A plastic elbow swivels on a brass valve body and must be kept from sliding off downward. Design the piece that keeps it there.

Zero is the face of the port into which the body is screwed. The body offers a seat of 10.04 mm, js7, from z = 2.0 to 3.6, where a 10.55 mm shoulder begins. The piece comes on from below, over a taper thread that grows to 9.88 mm. Inside, the body is hollow, 6.5 mm.

The elbow's lower bore is 10.8 mm, its outside 13.7 mm, and its underside floats just above z = 3.6. Air pushes it down with up to 18 N. Sealing tape fills the space below z = 0.9.

No tool reaches it later, and it must never work loose. 2,000 a year.

With only 1.6 mm of seat there is no room for a thread or a retaining ring, so the collar holds by a press fit. It is turned from C360 brass bar and nickel plated.

The bore is 10.0 mm, JS7. It clears the 9.88 mm thread and sits at least 0.023 mm tight on the body. At that loosest fit I reckon about 23 MPa of contact pressure; over 1.3 mm of length and with friction of 0.1 this grips with some 90 N, against 18 N of air.

An 11.5 mm outside reaches 0.35 mm under the elbow all round. That shelf has 12 mm², so the plastic sees about 1.5 MPa. The collar runs from z = 1.2 to 3.6: its top meets the shoulder, which sets the height, and its foot stays clear of the tape. A small chamfer in the bore's upper end clears the corner at the shoulder.

The part in build123d (millimetres):

```python
"""Elbow collar."""

from build123d import *

EDGE = 0.3  # usual chamfer and lead-in
RING_BORE = 10
RING_D = 11.5
RING_Z = 1.2
RING_TOP = 3.6
RING_OUT = [(RING_D - 2 * EDGE, RING_Z), (RING_D, RING_Z + EDGE), (RING_D, RING_TOP)]
RING_IN = [(RING_BORE, RING_Z), (RING_BORE, RING_TOP - EDGE), (RING_BORE + 0.2, RING_TOP)]


def half_section(outside, inside=None):
    """Half the section of a round piece, between two contours."""
    inside = inside or [(0, outside[0][1]), (0, outside[-1][1])]
    with BuildSketch(Plane.XZ) as sketch:
        with BuildLine():
            Polyline(*[(d / 2, z) for d, z in outside + inside[::-1]], close=True)
        make_face()
    return sketch.sketch


with BuildPart() as collar:
    revolve(half_section(RING_OUT, RING_IN), Axis.Z)

result = collar.part
```
